A lathe chuck is tightened with a loose key of 10 mm square. The part wanted here takes that key at the chuck's rim and drives a bevel gear ring inside. Radii are from the spindle axis, in mm.

- Gear ring: 51 teeth, module 2 at radius 51, teeth from radius 41.5 to 62, pressure angle 31°; its axis is the spindle's.
- Bores on one radial line: 28 diameter from radius 62.5 to 80, and 12 diameter from 24.5 to 35. The part goes in from the rim.
- Between radius 35 and 40 it passes a notch 14 wide.
- A 4.8 pin crosses at radius 71, its axis 12.5 from the part's axis, and must stop outward movement.
- Nothing may stand beyond radius 80.
- Torque 88 Nm; the ring should turn about five times slower.
- 15,000 a year.

Entry from the rim limits the teeth to the 28 mm bore. Ten teeth measure 27.6 mm over their outer end; eleven of the same module would measure 30. Ten against 51 gives 5.1:1.

It is turned from 20MnCr5 bar, broached, milled, case hardened, ground and blackened. The hard case carries the flanks and the core stays tough.

The load lies between two bearings: a 27.95 mm journal and an 11.95 mm pilot. At 88 Nm the mesh pushes sideways with 10.2 kN, of which the pilot takes about 5 kN. That bends the pilot with about 310 MPa at its R1.5 fillet, where the notch raises it some 1.6 times, to about 500 MPa at the surface. The hard case bears that.

A 5 mm groove, 19.5 mm across at its floor, takes the pin with 0.1 mm each side. The socket is 10.2 mm square and 12 mm deep, over a 10.5 mm drilled hole that gives the broach's chips room. At the groove, 2.9 mm of steel remains outside the socket's corners. The outer end stops at radius 78.7 on the part's own axis. The end is flat, and its edge, 13.5 mm off that axis, stands at radius 79.8, or 79.9 with the pin's 0.1 mm of play. An end at 79.4 would put that edge at radius 80.5, which is 0.5 mm beyond the limit.

The part in build123d (millimetres):

```python
"""Pinion."""

from math import acos, asin, atan, cos, degrees, hypot, pi, radians, sin, tan
from build123d import *

EDGE = 1
PINION_PLAY = 0.05
JOURNAL_D = 28
PINION_END = 78.7  # on the axis; the flat end's edge stands further from the spindle, but within 80
SQUARE, SOCKET_MOUTH, SOCKET_TURN = 10, 16, 45  # socket for a standard chuck key with a 10 mm square
SOCKET_W, SOCKET_R, SOCKET_DEPTH, SOCKET_DRILL, SOCKET_DRILL_DEPTH = SQUARE + 0.2, 0.8, 12, 10.5, 14
PILOT_D = 12
PILOT_FILLET = 1.5
PILOT_END = 25.5
TOE = 42
HEEL = 60
NECK_D = 18
NECK_L = 3
PIN_U = 71
GROOVE_W = 5
GROOVE_D = 19.5
PINION_TEETH, SCROLL_TEETH = 10, 51  # module 2 at mid-face
PRESSURE_ANGLE = 31
PINION_ADDENDUM = 0.85
PINION_TOOTH = 1.55
PINION_FLANK = 0.65  # how far the involute reaches below the pitch cone
PINION_GAPS = [(k + 0.5) * 360 / PINION_TEETH - SOCKET_TURN for k in range(PINION_TEETH)]
PINION_CONE = atan(PINION_TEETH / SCROLL_TEETH)
MODULE_ANGLE = 2 / hypot(PINION_TEETH, SCROLL_TEETH)  # one module, seen from the apex
PINION_TIP = tan(PINION_CONE + PINION_ADDENDUM * MODULE_ANGLE)  # slopes of the tip cones


def polar(r, angle):
    return Vector(r * cos(radians(angle)), r * sin(radians(angle)))


def pinion_flank(points=9):
    """One side of a pinion's tooth gap, from root to tip, 1 mm from the apex: a spherical involute."""
    base = asin(sin(PINION_CONE) * cos(radians(PRESSURE_ANGLE)))

    def involute(cone):
        roll = acos(cos(cone) / cos(base))
        return roll / sin(base) - atan(tan(roll) / sin(base))

    start = (pi - PINION_TOOTH) / PINION_TEETH - involute(PINION_CONE)
    lowest = PINION_CONE - PINION_FLANK * MODULE_ANGLE
    cones = [lowest + (atan(PINION_TIP) - lowest) * k / (points - 1) for k in range(points)]
    return [polar(tan(cone), degrees(start + involute(cone))) for cone in cones]


r, pilot, groove = (JOURNAL_D - PINION_PLAY) / 2, (PILOT_D - PINION_PLAY) / 2, GROOVE_D / 2
with BuildPart() as gap:  # tapers toward the apex
    for z in (TOE - PILOT_FILLET, HEEL + 1):
        with BuildSketch(Plane.XY.offset(z)):
            with BuildLine():
                left = Spline([point * z for point in pinion_flank()])
                right = Spline([(point.X * z, -point.Y * z) for point in pinion_flank()])
                TangentArc(left @ 0, right @ 0, tangent=-(left % 0))
                Polyline(left @ 1, (left @ 1) * 1.2, (right @ 1) * 1.2, right @ 1)
            make_face()
    loft()
with BuildPart() as pinion:
    with BuildSketch(Plane.XZ) as section:
        Polygon((0, PILOT_END), (pilot, PILOT_END), (pilot, TOE), (TOE * PINION_TIP, TOE), (HEEL * PINION_TIP, HEEL), (NECK_D / 2, HEEL),
                (NECK_D / 2, HEEL + NECK_L), (r, HEEL + NECK_L), (r, PINION_END), (0, PINION_END), align=None)
        chamfer([*section.vertices().group_by(Axis.X)[-1], section.vertices().sort_by_distance((pilot, PILOT_END))[0]], EDGE / 2)
        fillet(section.vertices().sort_by_distance((pilot, TOE))[0], PILOT_FILLET)
        with Locations((groove, PIN_U)):  # groove for the retaining pin
            Rectangle(r, GROOVE_W, align=(Align.MIN, Align.CENTER), mode=Mode.SUBTRACT)
    revolve(axis=Axis.Z)
    with PolarLocations(0, PINION_TEETH, PINION_GAPS[0]):
        add(gap.part, mode=Mode.SUBTRACT)
    with Locations((0, 0, PINION_END)):
        CounterSinkHole(SOCKET_DRILL / 2, SOCKET_MOUTH / 2, SOCKET_DRILL_DEPTH, 90)
    with BuildSketch(Plane.XY.offset(PINION_END)):
        RectangleRounded(SOCKET_W, SOCKET_W, SOCKET_R)
    extrude(amount=-SOCKET_DEPTH, mode=Mode.SUBTRACT)

result = pinion.part
```
